- Upper body of a toy quadcopter; 200,000 a year. Millimetres: x from centre, y rearward, z from ground.
- Lower body: seam at z 33.7 ahead of y -2.6, z 24 behind y 0.8. Six 1.4 screws rise at (±12.2, -34.5), (±18.2, -16.5), (±18.2, 20.7), from seats at z 36.3, 37.3, 23.4; last four inside 3.15 bores of hinge sleeves.
- Arm hubs, 8 across, tops at z 39.7 front, 26.1 rear. Arms, 7.6 wide, open 30° forward of crosswise, rear 32° aft; stop them there and 117° toward each other.
- Circuit board: hold down at (±10.4, -20.3), z 39.
- Deck under the board: hold down at (±13.2, -4.5), z 39.4. Battery contacts push board and deck up.
- Button at y -1: stem 2, flange 9.6 square, z 44 to 45.
- Openings: nose lamps' bezel 28 wide, z 36.9 to 42.2, with two 1.55 pegs at x ±3.5, z 39.7; tail lamp 15.4 x 2.1 at z 39.3; battery 23.4 wide, to z 36.6.
- Cover panel: 10.5 wide, y -13.5 to 30.3; two 1.6 stakes at y -9.5 and 23.
- Landing: 3.1 N, 56 from a front hinge.

The shell has to close the body and keep four hinges in order, all with screws from below. I mould it in ABS, which takes cement and heat stakes for the lamp windows and cover panel. The skin is 0.9 mm, with 1° of draft on the sides. Only the nose and tail lamp openings need slides.

At each hinge a 3.0 mm boss reaches down inside the sleeve and lands on its seat. The screw therefore clamps the two shells, while the hub keeps 0.1 mm below the slot's roof. Short ribs cover the hub's inboard half, so that the arm cannot rock up there. The ends of the slots are the arms' stops.

Two posts come down to z 39 and keep the board's front on its rests. For the button there is a square well, with a bridge and a sleeve of 2.2 mm bore that guides the stem. The panel lies in a recess, so it ends level with the back.

CAD program (CadQuery, mm):

```python
"""Top shell."""

import math
import cadquery as cq

WALL, THIN_WALL, SKIN = 1.0, 0.95, 0.9  # the button's bridge and sleeve have the thin wall, and the hull and rear lobes the skin
DRAFT, LOW_DRAFT = 1.0, 0.6
PLAY = 0.1
FRONT_ROTOR = (62.5, -45)
FRONT_HEADING = -30
REAR_ROTOR = (55, 45)
REAR_HEADING = 32
ARM_W = 7.6
FRONT_PIVOT, REAR_PIVOT, FOLD = (18.2, -16.5), (18.2, 20.7), 117
FRONT_SLOT, REAR_SLOT = (35.2, 39.8), (21.3, 26.2)
HUB_D = 8.0
SPIGOT_SEAT = 2.1
LEAD_IN = 0.3
FRONT_SHOULDERS, REAR_SHOULDERS, SHOULDER_R = (160,), (200, 260), 3.7  # ribs over the hub's inboard half
PILOT_D = 1.1
PILOT_DEPTHS = (4.9, 4.5, 3.8)
BOSS_D = 3.0
NOSE_SCREW, NOSE_SEAT = (12.2, -34.5), 35.3
SEAM_Z = 24.0
NOSE_Z = 33.7
LOBE_TOP = 42.8
HULL = [(0, -45, 70), (15.4, -43.4, 4.5), (15.4, 28.6, 9), (10.8, 37, 6), (0, 38.2, 45)]
TAIL_LEAN, CROWN_EDGE = 1.0, 1.1
CROWN = [(-47, 44.1, 43.0), (-36, 45.7, 43.5), (-24, 46.6, 43.8), (-10, 47, 43.8), (4, 46.6, 43.4), (17, 45.4, 42.4), (29, 43.6, 41.1), (41, 41.2, 39.3)]  # y, ridge, eaves
LOBE = [(12, -32.5), (14.4, -32.5), (16.0, -28.3, 3), (23.3, -27.4, 6.2), (23.3, -14.4, 5), (18, -12.6, 1.5), (14.6, -2.5), (12, -2.5)]
LOBE_ROOM = [(11, -27.5), (22.25, -26.5, 5.6), (22.25, -15.1, 4), (17.4, -13.5), (11, -13.5)]
LOBE_TAIL_ROOM = [(11, -11.4), (16.4, -11.4), (14.1, -4.4), (11, -4.4)]
BOWL = [(11, 9.6), (22.6, 17, 4), (20.6, 29.5, 14), (15, 36.4, 8), (0, 39, 45)]
BOWL_CENTRE = (0, 17.5)
BOWL_ROOF = [(8, 32.5), (30, 24.8)]
BOWL_EDGE, BOWL_COVE = 0.7, 1.5
SEAM = [(-60, NOSE_Z), (-2.6, NOSE_Z, 2.5), (0.8, SEAM_Z, 4), (60, SEAM_Z)]  # y, z
RAMP, RAMP_W, RAMP_FOOT = [(-46, 36.5), (-26, 31.8)], 8.2, 11.8  # under the nose: y, z; half widths
PANEL_ENDS = (-13.8, 30.6)
PANEL_W = 11.0
STAKES = (-9.5, 23)
STAKE_D = 1.6
PANEL_WINDOW = (4.2, 6.0, 20.0)  # in the panel's seat: half width, from y, to y
BUTTON_Y = -1.0
BUTTON_FLANGE_W = 9.6
BUTTON_FLANGE_Z = 45.0
STEM_D, STEM_PLAY, SLEEVE_Z, BRIDGE_Z = 2.0, 0.2, 41.1, 43.5  # the stem runs in a sleeve under a bridge of the top shell
BEZEL = [(0, 36.9), (12.6, 37.4, 1), (14.0, 42.2, 0.3), (0, 42.2)]  # x, z
BEZEL_BACK, BEZEL_PAD_W, BEZEL_PEGS, BEZEL_PEG_D = -43.0, 5.8, (3.5, 39.7), 1.6
TAIL_SLOT_W = 15.4
TAIL_SLOT_H = 2.1
TAIL_SLOT_Z = 39.3
PACK_TAIL = 33.0
BAY = [(11.55, 15), (11.7, SEAM_Z), (11.55, 36.6, 3)]  # x, z
TONGUE_X = 12.4
FRONT_TONGUE = (-6.5, 35.4, 39.4)
BOARD_T = 0.8
FLIGHT_AT = (0, -7, 38.2)
BOARD_POST = (9.9, 10.9, -21.0, -19.6)  # it hangs from the top shell: from x, to x, from y, to y


def tan(degrees):
    return math.tan(math.radians(degrees))


def turned(point, degrees, about=(0, 0)):
    """The point, turned and then laid off from another."""
    c, s = math.cos(math.radians(degrees)), math.sin(math.radians(degrees))
    x, y = point[:2]
    return (about[0] + x * c - y * s, about[1] + x * s + y * c, *point[2:])


def whole(half):
    """A symmetric outline from its +x half."""
    return [*half, *((-c[0], *c[1:]) for c in reversed(half) if c[0])]


def pair(solid):
    return solid.mirror("YZ", union=True)


def outline(corners, z=0.0, inset=0.0):
    """A closed wire through corners (x, y, radius), moved inward by inset."""
    points = [cq.Vector(c[0], c[1], z) for c in corners]
    sense = math.copysign(1, sum(a.cross(b).z for a, b in zip(points, points[1:] + points[:1])))
    runs = []
    for k, corner in enumerate(corners):
        before, after = (points[k] - points[k - 1]).normalized(), (points[(k + 1) % len(points)] - points[k]).normalized()
        turn = math.atan2(before.cross(after).z, before.dot(after))
        at = points[k] + cq.Vector(0, 0, sense).cross(before + after).normalized() * (inset / math.cos(turn / 2))
        if len(corner) < 3:
            runs.append([at])
            continue
        radius = max(corner[2] - inset * math.copysign(1, turn * sense), 0.2)
        reach = radius * math.tan(abs(turn) / 2)
        runs.append([at - before * reach, at + (after - before).normalized() * (radius / math.cos(turn / 2) - radius), at + after * reach])
    edges = []
    for run, following in zip(runs, runs[1:] + runs[:1]):
        edges += [cq.Edge.makeThreePointArc(*run)] if len(run) > 1 else []
        edges.append(cq.Edge.makeLine(run[-1], following[0]))
    return cq.Wire.assembleEdges(edges)


def ruled(*wires):
    return cq.Workplane(obj=cq.Solid.makeLoft(list(wires), True))


def prism(corners, z0, z1, draft=0.0, inset=0.0):
    """An outline drawn from z0 to z1, narrowing on the way by its draft."""
    return ruled(outline(corners, z0, inset), outline(corners, z1, inset + abs(z1 - z0) * tan(draft)))


def stood_on(plane, solid):
    """A solid drawn flat, stood on a named plane."""
    return cq.Workplane(obj=solid.val().moved(cq.Location(cq.Plane.named(plane))))


def along_y(corners, y0, y1):
    return stood_on("XZ", prism(corners, -y0, -y1))


def box(x0, x1, y0, y1, radius=None):
    return [(x, y, radius) if radius else (x, y) for x, y in ((x0, y0), (x1, y0), (x1, y1), (x0, y1))]


def post(at, d, z0, z1, draft=0.0):
    """A round pin from z0 to z1, narrowing on the way by its draft."""
    foot, way, height = cq.Vector(at[0], at[1], z0), cq.Vector(0, 0, z1 - z0), abs(z1 - z0)
    if draft:
        return cq.Workplane(obj=cq.Solid.makeCone(d / 2, d / 2 - height * tan(draft), height, foot, way))
    return cq.Workplane(obj=cq.Solid.makeCylinder(d / 2, height, foot, way))


def pin_y(at, d, y0, y1):
    return stood_on("XZ", post(at, d, -y0, -y1))


def spun(profile, about=(0, 0)):
    """A solid of revolution about an upright axis, from (radius, z)."""
    return cq.Workplane("XZ").polyline(profile).close().revolve(360, (0, 0, 0), (0, 1, 0)).translate((about[0], about[1], 0))


def below(profile):
    """All that lies under a side profile (y, z)."""
    return stood_on("YZ", prism([(profile[0][0], -60), *profile, (profile[-1][0], -60)], -70, 70))


def crown(depth=0.0):
    """All that lies deeper than depth under the arched back."""
    sections = []
    for y, ridge, eaves in CROWN:
        x, z = 18, ridge - depth - (ridge - eaves) * (18 / 15.2) ** 2
        corners = [cq.Vector(*c) for c in ((x, y, z), (x, y, 5), (-x, y, 5), (-x, y, z))]
        arch = cq.Edge.makeBezier([corners[3], cq.Vector(0, y, 2 * (ridge - depth) - z), corners[0]])
        sections.append(cq.Wire.assembleEdges([arch, *(cq.Edge.makeLine(a, b) for a, b in zip(corners, corners[1:]))]))
    return cq.Workplane(obj=cq.Solid.makeLoft(sections))


def hull_sides(wall=0.0):
    foot, top = SEAM_Z - 4, 48
    rings = [outline(whole([(x, y - (y > 0) * TAIL_LEAN * (z - SEAM_Z) / (top - SEAM_Z), r) for x, y, r in HULL]), z, wall + (z - SEAM_Z) * tan(DRAFT)) for z in (foot, top)]
    return ruled(*rings)


def hull(wall=0.0):
    body = hull_sides(wall).intersect(crown(wall * 1.05))
    return body if wall else body.faces(">Z").edges().fillet(CROWN_EDGE)


def upper_bowl(wall=0.0):
    """The rear lobes and the tail's bulge, above the seam."""
    roof = spun([(0, 10), (0, BOWL_ROOF[0][1] - wall), *((r, z - wall * 1.06) for r, z in BOWL_ROOF), (30, 10)], BOWL_CENTRE)
    body = prism(whole(BOWL), SEAM_Z - 2, 34, DRAFT, wall - 2 * tan(DRAFT)).intersect(roof)
    if wall:
        return body
    return body.edges().filter(lambda e: e.geomType() not in ("LINE", "CIRCLE") and e.Center().y > BOWL[0][1] + 1).fillet(BOWL_EDGE)


def fuselage():
    """The hull, blended into the roof of the rear lobes."""
    crease = cq.selectors.BoxSelector((11, 14, 28), (HULL[2][0], 34, 31))
    return upper_bowl().union(hull()).edges(crease).fillet(BOWL_COVE)


def chin_notch():
    (y0, z0), (y1, z1) = RAMP
    rows = [(y, z0 + (z1 - z0) * (y - y0) / (y1 - y0)) for y in (y0, -40)]
    return stood_on("XZ", ruled(*(outline(whole([(RAMP_W + (RAMP_FOOT - RAMP_W) * (z - 33) / (z - NOSE_Z), 33), (RAMP_W, z)]), -y) for y, z in rows)))


def pivot_of(front):
    """The hinge's axis, in the arm's own frame."""
    rotor, pivot, heading = (FRONT_ROTOR, FRONT_PIVOT, FRONT_HEADING) if front else (REAR_ROTOR, REAR_PIVOT, REAR_HEADING)
    return turned((pivot[0] - rotor[0], pivot[1] - rotor[1]), -heading)


def sweep_outline(front):
    """What an arm's root sweeps between its two stops."""
    pivot, heading, way = (FRONT_PIVOT, FRONT_HEADING, 1) if front else (REAR_PIVOT, REAR_HEADING, -1)
    opened, folded = (-pivot_of(front)[1] + side * way * ARM_W / 2 for side in (-1, 1))
    return [turned((0, opened), heading, pivot), turned((13, opened), heading, pivot), turned((20, 0), heading + way * FOLD / 2, pivot),
            turned((13, folded), heading + way * FOLD, pivot), turned((0, folded), heading + way * FOLD, pivot)]


def arm_slot(front, z0, z1):
    """The slot between the lobes, from the shell's rim at z0."""
    pivot, spare = FRONT_PIVOT if front else REAR_PIVOT, abs(z1 - z0) * tan(LOW_DRAFT)
    return pair(prism(sweep_outline(front), z0, z1, LOW_DRAFT, -spare).union(post(pivot, HUB_D + 0.4 + 2 * spare, z0, z1, LOW_DRAFT)))


def oval(inset=0.0):
    return prism(box(-PANEL_W / 2, PANEL_W / 2, *PANEL_ENDS, PANEL_W / 2 - 0.1), 38, 50, inset=inset)


def bezel_window():
    return along_y(whole(BEZEL[:-1]), -50, -38)


def tail_slot():
    return along_y(box(-TAIL_SLOT_W / 2, TAIL_SLOT_W / 2, TAIL_SLOT_Z - TAIL_SLOT_H / 2, TAIL_SLOT_Z + TAIL_SLOT_H / 2, 0.9), 33, 42)


def bay_mouth():
    return along_y(whole(BAY), PACK_TAIL - 0.15, 45)


def nose_web():
    """The recessed wall that carries the bezel's pegs."""
    x, inner = BEZEL_PAD_W - 0.3, 2 * BEZEL_PEGS[0] - BEZEL_PAD_W + 0.3
    plan = whole([(x, -43.9), (x, BEZEL_BACK + 2.1, 0.4), (inner, BEZEL_BACK + 2.1, 0.4), (inner, BEZEL_BACK + 1.1)])
    return prism(plan, 45, 37.5, LOW_DRAFT).intersect(hull(WALL / 2))


def bezel_seat():
    return along_y(box(-BEZEL_PAD_W, BEZEL_PAD_W, 37.3, BEZEL[-1][1]), -50, BEZEL_BACK)


def button_well():
    half = BUTTON_FLANGE_W / 2 + 1.5 * PLAY
    return prism(box(-half, half, BUTTON_Y - half, BUTTON_Y + half, 2 + 1.5 * PLAY), BRIDGE_Z, 50, -LOW_DRAFT)


def stem_bore():
    r = (STEM_D + STEM_PLAY) / 2
    return spun([(0, SLEEVE_Z), (r - 0.03, SLEEVE_Z), (r, BRIDGE_Z - LEAD_IN), (r + LEAD_IN, BRIDGE_Z), (0, BRIDGE_Z)], (0, BUTTON_Y))


def boss(at, tip, root):
    """A screw boss, whose chamfered tip is the pilot for the part that it holds."""
    r = BOSS_D / 2
    return spun([(0, tip), (r - 0.2, tip), (r, tip + 0.2), (r + (root - tip) * tan(LOW_DRAFT), root), (0, root)], at)


def make_top_shell():
    lobe = prism(LOBE, NOSE_Z - 1, LOBE_TOP, DRAFT).edges(">Z").filter(lambda e: e.Center().x > 14).fillet(0.8)
    room = (
        hull(SKIN)
        .union(upper_bowl(SKIN))
        .union(pair(prism(LOBE_ROOM, NOSE_Z - 2, LOBE_TOP - WALL, DRAFT)))
        .union(pair(prism(LOBE_TAIL_ROOM, NOSE_Z - 2, LOBE_TOP - WALL, DRAFT)))
        .cut(oval(-WALL).cut(crown(2 * WALL + 0.05)))
    )
    part = (
        fuselage()
        .union(pair(lobe))
        .cut(room)
        .cut(below(SEAM))
        .cut(chin_notch())
        .cut(bay_mouth())
        .cut(tail_slot())
        .cut(arm_slot(True, NOSE_Z - 1, FRONT_SLOT[1]))
        .cut(arm_slot(False, SEAM_Z - 1, REAR_SLOT[1]))
    )
    # Bezel's window
    part = part.cut(bezel_window().intersect(prism(box(-20, 20, -50, -39.5), 30, 50)))
    part = part.union(nose_web())
    part = part.cut(bezel_seat()).cut(pair(pin_y(BEZEL_PEGS, BEZEL_PEG_D, -45, -40)))
    # Seat of the oval panel
    part = part.cut(oval().cut(crown(WALL + 0.02)))
    part = part.cut(cq.Workplane("XY", origin=(0, 0, 40)).pushPoints([(0, y) for y in STAKES]).circle((STAKE_D + PLAY) / 2).extrude(10))
    part = part.cut(prism(box(-PANEL_WINDOW[0], PANEL_WINDOW[0], *PANEL_WINDOW[1:], 1), 40, 50))
    # The button's well, and the bridge and sleeve that guide its stem
    reach, sleeve = BUTTON_FLANGE_W / 2 + 2 * PLAY + WALL, STEM_D + STEM_PLAY + 2 * THIN_WALL
    part = part.union(prism(box(-sleeve / 2 - PLAY, sleeve / 2 + PLAY, BUTTON_Y - reach, BUTTON_Y + reach), BRIDGE_Z - THIN_WALL, BUTTON_FLANGE_Z))
    part = part.union(post((0, BUTTON_Y), sleeve, SLEEVE_Z, BRIDGE_Z, -LOW_DRAFT))
    part = part.cut(button_well()).cut(stem_bore())
    # Screw bosses
    (x, y), roofs = NOSE_SCREW, (hull(WALL / 2), prism(LOBE, NOSE_Z, LOBE_TOP - WALL / 2), upper_bowl(WALL / 2))
    part = part.union(pair(prism(box(x, 16, y - 1.2, y + 1.2), NOSE_SEAT + WALL + 0.1, 48, -LOW_DRAFT).intersect(roofs[0])))
    for (at, z), roof, depth in zip(screw_seats(), roofs, PILOT_DEPTHS):
        part = part.union(pair(boss(at, z + WALL, 48).intersect(roof)))
        part = part.cut(pair(post(at, PILOT_D, z + WALL, z + WALL + depth)))
    # Ribs that pinch the deck's middle against the push of the contacts
    y = FRONT_TONGUE[0] + 2
    part = part.union(pair(prism(box(TONGUE_X + 0.2, 16, y - WALL / 2, y + WALL / 2), FRONT_TONGUE[2], 48, -LOW_DRAFT).intersect(roofs[0])))
    # Posts that keep the flight board's nose down on its rests, against the same push
    part = part.union(pair(prism(box(*BOARD_POST), FLIGHT_AT[2] + BOARD_T, 48, -LOW_DRAFT).intersect(roofs[0])))
    # Shoulders that keep the hubs down
    for pivot, z, angles, roof in ((FRONT_PIVOT, FRONT_SLOT[1], FRONT_SHOULDERS, roofs[1]), (REAR_PIVOT, REAR_SLOT[1], REAR_SHOULDERS, roofs[2])):
        for angle in angles:
            rib = prism([turned(c, angle, pivot) for c in box(1, SHOULDER_R, -WALL / 2, WALL / 2)], z, 48, -LOW_DRAFT)
            part = part.union(pair(rib.intersect(roof)))
    return part


def screw_seats():
    """Each screw from below: its place, and the height of the face under its head."""
    return [(NOSE_SCREW, NOSE_SEAT), (FRONT_PIVOT, FRONT_SLOT[0] + SPIGOT_SEAT - WALL), (REAR_PIVOT, REAR_SLOT[0] + SPIGOT_SEAT - WALL)]


result = make_top_shell()
```
